Design the fixed piece on which a yarn winder's bobbin rolls. The bobbin's flange circles it at up to 190 rpm, and friction on your piece makes the bobbin turn.

Datum: the top of a steel sleeve, 7.95 mm across, on the upright main axis. An M6 stem stands 10 mm above it. Your piece is screwed on the stem and clamps the sleeve.

The flange is 116 mm across and 16 mm thick. Its axis leans 45° and crosses the main axis at height 109 mm; its lower face lies 88 mm down that axis from the crossing. The middle of its rim has to touch your piece, with 6 to 24 N.

Below, the arm's flat top, 45 mm wide, runs 9 mm under the datum. Round the sleeve it has a hole 15.9 mm wide, in which a bearing sits 2 mm below the top. The arm must be free to rise at least 8 mm, and then your piece has to stop it, against a lift of about 21 N. Indoor air, 30 to 70% humidity. 3,000 a year.

The flange's position fixes the working surface: a 45° flank that the middle of the rim meets 15.6 mm from the axis and 11.4 mm above the datum. The rim's lower edge comes down to a radius of 21.2 mm, so I make the piece 44 mm across. The flank then runs under the full thickness of the rim before the 2 mm edge rounding starts.

It is turned from beech, 26 mm high: a plain band of 4 mm, then the flank up to a point.

Wood would not hold an M6 thread for long. A hole 8.9 mm wide and 13 mm deep takes a knurled brass insert with epoxy. The insert's 1 mm flange sits on the sleeve, so the clamping force runs through metal. It also puts the wooden underside 1 mm above the datum, which lets the arm rise 10 mm before it meets a broad flat face. The insert's flange, 12 mm across, then stands in the arm's hole, 1 mm clear of the bearing.

The model, in FreeCAD:

```python
"""Cone. z = 0 is its wooden underside, 1 mm above the top of the sleeve."""

from math import cos, radians, sin, tan
import FreeCAD as App
import Part
from FreeCAD import Vector

INSERT_D = 9
INSERT_L = 12
TIGHT = 0.1
CONE_D = 44
CONE_H = 26
CONE_EDGE = 2
TILT = 45  # of the spindle, and of the cone's flank
SIN, COS = sin(radians(TILT)), cos(radians(TILT))


def drilled(d, depth):
    """The room that a 118 degree drill leaves below z = 0."""
    down = Vector(0, 0, -1)
    tip = Part.makeCone(d / 2, 0, d / 2 / tan(radians(59)), Vector(0, 0, -depth), down)
    return Part.makeCylinder(d / 2, depth, Vector(0, 0, 0), down).fuse(tip)


flank_h = CONE_D / 2 * COS / SIN
rim_h = CONE_H - flank_h

cone = Part.makeCylinder(CONE_D / 2, rim_h).fuse(
    Part.makeCone(CONE_D / 2, 0, flank_h, Vector(0, 0, rim_h))
)
rims = [e for e in cone.Edges if not e.Degenerated and isinstance(e.Curve, Part.Circle)]
cone = cone.makeFillet(CONE_EDGE, rims)
cone = cone.cut(
    drilled(INSERT_D - TIGHT, INSERT_L + 1).rotated(Vector(0, 0, 0), Vector(1, 0, 0), 180)
)

result = cone
Part.show(result)
```
